Inside each leg of a suspension fork, a rubber stop must be held at the right height to end the stroke. This part carries it.

Requirements, with heights from the top of the boss on the leg's floor:

- The boss is 20 mm across, with a funnel 14 mm wide in its top.
- The rubber stop, 22 mm across, must rest at height 38.5 mm.
- A 10 mm rod runs up through the middle and does not move relative to this part.
- The leg's bore is 29 mm or more.
- Load: take the fork's whole 1,500 N peak as landing on one leg.
- Grease and some moisture.
- Two per fork, 60,000 a year.

The job is a plain strut round a rod, so a length of extruded polypropylene tube does it. It is sawn to 38.5 mm and needs no mould. Grease and water do not harm it.

The outside is 20 mm, the same as the boss, so no edge overhangs. The 11 mm bore leaves 0.5 mm all round the rod, enough to slide on freely and still stay centred.

The smallest bearing area is on the boss, between the 14 mm funnel and the 20 mm edge: about 160 mm². There 1,500 N gives 9.4 MPa, well below the strength of polypropylene. The tube's own section is 219 mm², or 6.8 MPa.

Its length sets the end of travel directly. The saw's error changes the stroke by as much, but the rubber above takes up a few tenths.

The model, in FreeCAD:

```python
"""Bumper spacer."""

import FreeCAD as App
import Part
from FreeCAD import Vector

TRAVEL, BUMP = 75, 4  # a 26 x 4.6 tyre stays 10 clear of the crown; the last 4 squeeze the bumpers
CROWN_Z = 454
SOCKET_H = 39
LIP_H = 2
STANCHION_L = 350
PLUG_FLANGE = 3
FLOOR = 8.5
BUMPER_H = 20
BUMPER_SPACER_D, BUMPER_SPACER_BORE = 20, 11
TOP_Z = CROWN_Z + SOCKET_H
STANCHION_Z = TOP_Z - LIP_H - STANCHION_L
BUMPER_Z = STANCHION_Z - PLUG_FLANGE - TRAVEL + BUMP - BUMPER_H

inside = BUMPER_SPACER_BORE
outside = BUMPER_SPACER_D
length = BUMPER_Z - FLOOR

ring = Part.makeCylinder(outside / 2, length).cut(Part.makeCylinder(inside / 2, length))

result = ring
Part.show(result)
```
